This wall closes the left, rear and right of a heated food cabinet, shows the food, and carries about 60 N of ceiling, heater and canopy on its side edges at z = 394 mm. Measured from the plan centre and the base's lower edge, it surrounds trays reaching ±212.5, stays inside a canopy skirt at ±218.5, starts behind post faces at y = -212, and takes M4 screws at z = 12.5 (sides y = ±163, rear x = 0), z = 386 (y = ±163, x = ±65), z = 82 and 324 (both sides, y = -179), and for hinges at z = 58.5, 89.5, 298.5 and 329.5 (left y = -200.5, rear x = 201.5). Leads cross the right front edge as far as y = -189 below z = 21.5 and y = -199 above z = 370; a rear door covering x = -179 to 177, z = 26 to 360 needs an opening of 300 × 280 or more; greasy air inside reaches 90 °C; 2,000 a year.

The wall must be clear, stand 90 °C and have no joints that trap grease. I use 5 mm polycarbonate: one sawn strip, bent hot twice into a U. The 6 mm inside radius is more than the thickness, and the inner faces at ±213 leave 0.5 mm to the trays.

Between 20 and 90 °C the plastic outgrows stainless trays by 48e-6 × 326 × 70 = 1.1 mm between the side screws. The tray screws therefore get 8 × 5.5 mm slots, long side level, and the post and hinge screws get 5 mm holes.

The rear opening is 342 × 317 mm, so the door overlaps it by at least 6 mm all round. Its corners have a 10 mm radius, because a sharp corner starts cracks in polycarbonate. The two notches for the leads have 3 mm corners for the same reason.

Openings and slots are routed one face at a time. The edges of the rear hinge holes lie only 3 mm from the start of a bend, so these holes are drilled in a jig.

CAD program (CadQuery, mm):

```python
"""Enclosure."""

import cadquery as cq

T = 0.91
PANEL, BOND = 5, 0.5  # clear polycarbonate, and the silicone between it and a door's trim
PANEL_HOLE = 5
WALL_SLOT = (8, 5.5)
HALF = 213
WALL_H = 394
WALL_R = 6
WALL = HALF + PANEL
WALL_FRONT = -211
SIDE_Y, LOW_Z, HIGH_Z = 163, 12.5, 386  # wall screws
REAR_X = (-65, 65)  # upper screws at the rear
OPENING_W, OPENING_Z, OPENING_R = 342, (33, 350), 10  # rear opening
POST_D = 25
POST_H = 371.3
POST_SCREW_Y, POST_SCREW_Z = 34, (82, 324)
WAY_IN, WAY_OUT, WAY_R = (POST_D - T, LOW_Z + 9), (14, WALL_H - POST_H + 1), 3  # the wall's notches for the leads
LEAF_SCREW = 18.5
LEAF_PITCH = 31
PIN_D = 4
PIN_GRIP = 0.05
HINGE_Z = (74, 314)
TRIM_T = 1
MAGNET_T = 1.5
DOOR_OUT = (PIN_D - PIN_GRIP) / 2
DOOR_IN = DOOR_OUT - PANEL
DOOR_STAND = BOND + TRIM_T + MAGNET_T - DOOR_IN  # from the pin to the magnet's face
FRONT_PIN_Y, REAR_PIN_X = -HALF - DOOR_STAND, 183
SIDES = (-1, 1)

HINGE_SCREWS = [(LEAF_SCREW, z + s * LEAF_PITCH / 2) for z in HINGE_Z for s in SIDES]
POST_SCREWS = [(POST_SCREW_Y - HALF, z) for z in POST_SCREW_Z]
SIDE_SCREWS = [(s * SIDE_Y, z) for z in (LOW_Z, HIGH_Z) for s in SIDES]
REAR_SCREWS = [(0, LOW_Z), *((x, HIGH_Z) for x in REAR_X)]

# the wall: two sides and a rear, open at the front
cavity = (
    cq.Workplane("XY", origin=(0, WALL_FRONT, 0))
    .box(2 * HALF, HALF - WALL_FRONT, WALL_H, centered=(True, False, False))
    .edges("|Z and >Y")
    .fillet(WALL_R)
)
wall = (
    cq.Workplane("XY", origin=(0, WALL_FRONT, 0))
    .box(2 * WALL, WALL - WALL_FRONT, WALL_H, centered=(True, False, False))
    .edges("|Z and >Y")
    .fillet(WALL_R + PANEL)
    .cut(cavity)
)

rear = cq.Workplane("XZ", origin=(0, WALL, 0))
opening = (
    rear.center(0, sum(OPENING_Z) / 2)
    .rect(OPENING_W, OPENING_Z[1] - OPENING_Z[0])
    .extrude(PANEL)
    .edges("|Y")
    .fillet(OPENING_R)
)
wall = wall.cut(opening)

# the leads pass into the closing post and out of it
for (depth, height), z in ((WAY_IN, 0), (WAY_OUT, WALL_H)):
    notch = (
        cq.Workplane("YZ", origin=(HALF, -HALF, z))
        .rect(2 * depth, 2 * height)
        .extrude(PANEL)
        .edges("|X")
        .fillet(WAY_R)
    )
    wall = wall.cut(notch)

# post screws, through both sides
wall = wall.cut(
    cq.Workplane("YZ").pushPoints(POST_SCREWS).circle(PANEL_HOLE / 2).extrude(WALL, both=True)
)

# hinge screws, at the left side and at the rear
wall = wall.cut(
    cq.Workplane("YZ", origin=(-WALL, FRONT_PIN_Y, 0))
    .pushPoints(HINGE_SCREWS)
    .circle(PANEL_HOLE / 2)
    .extrude(PANEL)
)
wall = wall.cut(
    cq.Workplane("XZ", origin=(REAR_PIN_X, WALL, 0))
    .pushPoints(HINGE_SCREWS)
    .circle(PANEL_HOLE / 2)
    .extrude(PANEL)
)

# wall screws
wall = wall.cut(
    cq.Workplane("YZ").pushPoints(SIDE_SCREWS).slot2D(*WALL_SLOT).extrude(WALL, both=True)
)
wall = wall.cut(
    cq.Workplane("XZ", origin=(0, WALL, 0)).pushPoints(REAR_SCREWS).slot2D(*WALL_SLOT).extrude(PANEL)
)

result = wall
```
